The pump lever of a jack comes apart for stowage. This is the inner of its two lengths; 50,000 a year.

- It slides into a socket of 22.5 mm bore, 60 mm long, and must stop there at a set depth.
- The outer length has a tenon, 16.6 mm across and 50 mm long, with a bayonet slot 5 mm wide. The slot needs a 4 mm catch 42 mm in from this part's outer end.
- The hand presses 195 mm beyond that end and must be about 415 mm from the socket's mouth.
- Hand force: 390 N at the rated load, 470 N when the overload valve opens.
- The socket end also turns the release screw: an 11 mm stem with two lugs, 22 mm across, 4 mm wide and 4 mm high.
- No piece longer than 320 mm.
- Thrown about outdoors.

Stock tube of 24 × 3.5 mm has a 17 mm bore that takes the 16.6 mm tenon as it comes, so only the socket end needs turning. That end is 21.8 mm across for 62 mm, which leaves room for paint in the socket. The step up to 24 mm is the stop, with a 0.8 mm fillet against cracking.

The hand's distance sets the length: 415 − 195 = 220 mm outside the socket. A 280 mm tube gives 218.

Bending is worst at the step: 470 × 413 = 194 N·m on a section modulus of 641 mm³, or 303 MPa. Cold-drawn C45 carries that without heat treatment.

A notch across the end, 5 mm wide and 6 mm deep, drops over the release screw's lugs while its stem enters the bore. A 4 mm hole through one wall, 42 mm from the outer end, holds the catch pin.

CAD program (OpenSCAD, mm):

```openscad
// Lever tube. Goes into the socket up to its shoulder; its notch fits the release screw

$fn = 96;

LUG_W = 4;
LUG_H = 4;
SOCKET_BORE = 22.5;
SOCKET_FRONT = -28;
SOCKET_REAR = 32;
LEVER_D = 24;
LEVER_WALL = 3.5;
LEVER_L = 280;
TENON_L = 50;
// the end that goes into the socket, with room for the paint
END_D = SOCKET_BORE - 0.7;
END_L = SOCKET_REAR - SOCKET_FRONT + 2;
CATCH_D = 4;
CATCH_IN = 8;
NOTCH_W = LUG_W + 1;
NOTCH_L = LUG_H + 2;
CATCH = [0, LEVER_D / 2, LEVER_L - TENON_L + CATCH_IN];

END_CHAMFER = 0.5;
SHOULDER_R = 0.8;
eps = 0.01;

bore = LEVER_D / 2 - LEVER_WALL;
end = END_D / 2;
outer = LEVER_D / 2;

module tube() {
    rotate_extrude()
        polygon(concat(
            [
                [bore, 0],
                [end - END_CHAMFER, 0],
                [end, END_CHAMFER]
            ],
            // fillet under the shoulder
            [
                for (i = [0:16])
                    let (a = 180 - i * 90 / 16)
                    [end + SHOULDER_R + SHOULDER_R * cos(a),
                     END_L - SHOULDER_R + SHOULDER_R * sin(a)]
            ],
            [
                [outer, END_L],
                [outer, LEVER_L],
                [bore, LEVER_L]
            ]
        ));
}

module notch() {
    translate([-LEVER_D, -NOTCH_W / 2, -eps])
        cube([2 * LEVER_D, NOTCH_W, NOTCH_L + eps]);
}

module catch_hole() {
    translate(CATCH)
        rotate([90, 0, 0])
            translate([0, 0, -eps])
                cylinder(d = CATCH_D, h = 2 * LEVER_WALL + eps);
}

difference() {
    tube();
    notch();
    catch_hole();
}
```
